To keep a robot's rubber track tight, this part carries the idler's cross axle (19.99 mm) and slides in a guide 31 mm square inside and 120 mm long, whose front end lies 65 mm behind the axle, or 75 mm when the idler is set right forward; from there the spring can push it out 24 mm more, to 99 mm. Behind it, on an M12 screw in line with it, stands a round seat, 30 mm across, 260 mm from the axle: a coil spring (24 mm outside, 176 mm free, 24 N/mm) must push the two apart with about 1.0 kN, and after 2 mm of closing the part itself must land on the seat and take 5.9 kN. The screw's end stands 30 mm ahead of the seat, and 70 mm when the idler is set right back. An M6 stop screw on top, 112 mm behind the axle, limits the travel. The axle also sees 2.2 kN downward, in mud, and 300 are needed a year.

Bright 30 mm square bar of S235 slides in the guide as it comes from the mill, with 0.5 mm a side. The bar only needs sawing to 278 mm, drilling, reaming and tapping, and is then blackened.

The spring goes inside, where it is guided and out of the mud. For 1.0 kN it is pressed by 43 mm, to 133 mm. Less the 2 mm gap, that makes a bore 131 mm deep; 25 mm across clears the coil. The screw's end, at most 70 mm inside, stays well short of the bore's floor. Round the bore, the 30 mm seat meets a ring of 216 mm², so the hard landing of 5.9 kN presses it with 27 MPa.

In front the bar stays solid. There 2.2 kN at up to 75 mm from the guide bend it at 37 MPa; at 99 mm they would bend it at 48 MPa, still little for S235. The stop screw's thread, 12 mm deep, also lies in solid metal, just ahead of the bore's drill point. The axle's hole is reamed to 20 mm, with 10 mm of bar in front of it.

The model, in build123d:

```python
"""Idler slider. Along y from the idler's axle, which lies along x."""

import math
from build123d import *

PITCH = {3: 0.5, 4: 0.7, 5: 0.8, 6: 1, 8: 1.25, 10: 1.5, 12: 1.75}
WHEEL_BEARING = (20, 42, 12)  # 6004, in the idler's wheels; its bore is also the size of the axle's hole
SLIDER, SLIDER_NOSE, SLIDER_END = 30, 20, 258  # its ends, from the idler
SLIDER_BORE, SLIDER_BORE_L = 25, 131  # it holds the tension spring
SLIDER_STOP, STOP_THREAD_L = 112, 12  # the stop screw's distance from the idler


def pierce(plane, thickness, diameter, places):
    """Round holes square to the plane, cut a little over the thickness to both sides of it."""
    with BuildSketch(plane) as holes:
        with Locations(*places):
            Circle(diameter / 2)
    extrude(holes.sketch, amount=thickness + 0.5, both=True, mode=Mode.SUBTRACT)


def blind_hole(plane, *section, point=140):
    """A hole under the plane, by its (diameter, depth) from the mouth down; it ends in the point of its drill."""
    core, depth = section[-1]
    with BuildSketch(Plane(plane.origin, plane.x_dir, -plane.y_dir)) as half:
        Polygon((0, 0), (0, -depth - core / 2 / math.tan(math.radians(point / 2))), *[(d / 2, -z) for d, z in reversed(section)], align=None)
    revolve(half.sketch, Axis(plane.origin, plane.z_dir), mode=Mode.SUBTRACT)


def tapped_hole(plane, thread, thread_length, drill_length):
    core = round(thread - PITCH[thread], 1)
    blind_hole(plane, (thread, 0), (thread, thread_length), (core, thread_length), (core, drill_length))


with BuildPart() as part:
    with Locations((0, -SLIDER_NOSE, 0)):
        Box(SLIDER, SLIDER_NOSE + SLIDER_END, SLIDER, align=(Align.CENTER, Align.MIN, Align.CENTER))
    pierce(Plane.YZ, SLIDER, WHEEL_BEARING[0], [(0, 0)])
    blind_hole(Plane.ZX.offset(SLIDER_END), (SLIDER_BORE, 0), (SLIDER_BORE, SLIDER_BORE_L), point=118)
    tapped_hole(Plane(origin=(0, SLIDER_STOP, SLIDER / 2)), 6, STOP_THREAD_L, STOP_THREAD_L + 4)

result = part.part
```
